- Endless track for one side of a 90 kg robot that drives on roads, rubble and stairs.
- Two wheels of 125 mm rim radius, 68 mm wide, 600 mm apart, their axles 140 mm above the ground. Each has 40 round gaps at 20 mm pitch, 5 mm in radius and centred 0.5 mm under the rim, and a middle groove 12 wide and 6 deep.
- The pitch line lies 2.33 mm outside the rims. A closed ply of aramid cord, 1 mm thick and 70 mm wide, is supplied to lie on it.
- Sprung rollers press on the inside over the middle 29 mm. They have the same 12 x 6 groove.
- Side room: 42 mm each way from the wheels' middle.
- Drive pull: 630 N peak, with side forces when the robot skids round.
- 120 a year, outdoors in all weathers.

The pitch line is 1,200 + 800 = 2,000 mm long, exactly 100 pitches, so the teeth close without a remainder. Natural rubber takes the flexing and grips stone; the cord takes the pull. Both are pressed and cured together in a mould shaped like the running loop.

The band is 6 mm thick and 76 wide, so the cord is covered by 3 mm at each edge. Cleats 9 mm high, every 40 mm, make up the 15 mm from rim to ground. They taper from 16.5 mm at the band to 10 mm.

The inside has three jobs, side by side. Drive teeth of 4.5 mm radius stand at the left and right edges in turn. They leave a lane 31 mm wide for the rollers. In its middle, between every two teeth, a horn 10 wide and 5.5 high runs in the wheels' groove and stops the track from walking off in a turn.

Narrow grooves every 80 mm are left by ribs on the core, which carry the cord near both edges during pressing. Under the ply they are 1.83 mm deep and end at its inner face; only beyond its edges are they 2.33 mm deep.

The ribs alone do not hold the cord at its depth. There are none in the lane, and on the half-rounds a straight line from rib to rib dips 80² / (8 x 127) = 6.3 mm, while the core lies only 1.83 mm under the ply. So the hollows for teeth and horns must first be filled with raw rubber, and a 1.8 mm sheet of it laid between the ribs and across the lane, to carry the ply. The cord must end up within 0.3 mm of its depth: over the ten teeth each way from the middle of a wheel's wrap, that error adds up to 200 x 0.3 / 127 = 0.5 mm, which is all their play. The first track is to be cut through to measure it.

The part in CadQuery (millimetres):

```python
"""Main track."""

import math
import cadquery as cq


def polar(radius, angle, centre=(0, 0)):
    return centre[0] + radius * math.cos(math.radians(angle)), centre[1] + radius * math.sin(math.radians(angle))


WHEELBASE = 600
PITCH, CORD, BAND = 20, 2.33, 6  # the pitch line lies so far inside the band
CORD_T, CORD_EDGE = 1, 3  # a ply of aramid cord on the pitch line carries the pull, and ends so far inside the edges
NOSE_W, NOSE_EVERY = 2, 4  # ribs on the mould's core carry the cord, and leave a groove after every fourth tooth
TOOTH_R = 4.5
TOOTH_SUNK = 0.5
CLEAT_H, CLEAT_FOOT, CLEAT_TOP = 9, 18, 10
HORN_W = 10
HORN_H = 5.5
HORN_FOOT = 9
HORN_TOP = 7
MAIN_LANE = 31
WHEEL_TEETH = 40
WHEEL_R = WHEEL_TEETH * PITCH / math.tau - CORD
TRACK_W = 76


def loop(r, span, out, width):
    """A solid slot round both wheels, so far outside them."""
    d = 2 * (r + out)
    return cq.Workplane("XY", origin=(span / 2, 0, -width / 2)).slot2D(span + d, d).extrude(width)


def cord_ply(r, span, width):
    w = width - 2 * CORD_EDGE
    return loop(r, span, CORD + CORD_T / 2, w).cut(loop(r, span, CORD - CORD_T / 2, w))


def stations(r, span):
    """Places along the inside of a band round two wheels, half a pitch apart, with x outward."""
    pitch_r = r + CORD
    first = pitch_r * math.pi / 2
    half = 2 * first + span

    def along(s):
        s = (s + half) % (2 * half) - half
        way, s = math.copysign(1, s), abs(s)
        angle = math.degrees(math.pi + (min(s, first) + max(s - first - span, 0)) / pitch_r)
        x, y = polar(r, angle, (min(max(s - first, 0), span), 0))
        return cq.Location((x, way * y, 0), (0, 0, 1), way * angle)

    return [along(k * PITCH / 2) for k in range(round(4 * half / PITCH))]


def at_each(places, shape):
    return cq.Workplane(obj=cq.Compound.makeCompound([shape.val().moved(at) for at in places]))


def track(r, span, width, lane):
    """A cleated track round two wheels. It is moulded as it runs, not as a ring"""
    places = stations(r, span)
    cleat = (
        cq.Workplane("XY", origin=(0, 0, -width / 2))
        .polyline([
            (BAND - 2, -CLEAT_FOOT / 2),
            (BAND + CLEAT_H, -CLEAT_TOP / 2),
            (BAND + CLEAT_H, CLEAT_TOP / 2),
            (BAND - 2, CLEAT_FOOT / 2),
        ])
        .close()
        .extrude(width)
    )
    horn = (
        cq.Workplane("XY", origin=(0, 0, -HORN_W / 2))
        .polyline([
            (1, -HORN_FOOT / 2),
            (1, HORN_FOOT / 2),
            (-HORN_H, HORN_TOP / 2),
            (-HORN_H, -HORN_TOP / 2),
        ])
        .close()
        .extrude(HORN_W)
    )
    body = loop(r, span, BAND, width).cut(loop(r, span, 0, width))
    body = body.union(at_each(places[::4], cleat)).union(at_each(places[1::2], horn))

    row_w = (width - lane) / 2
    for first, z in ((0, lane / 2), (2, -width / 2)):
        row = cq.Workplane("XY", origin=(0, 0, z))
        tooth = row.moveTo(-TOOTH_SUNK, 0).circle(TOOTH_R).extrude(row_w)
        groove = row.moveTo((CORD - 1) / 2, 0).rect(CORD + 1, NOSE_W).extrude(row_w)
        body = body.union(at_each(places[first::4], tooth))
        body = body.cut(at_each(places[1::2 * NOSE_EVERY], groove))

    return body.cut(cord_ply(r, span, width))


result = track(WHEEL_R, WHEELBASE, TRACK_W, MAIN_LANE)
```
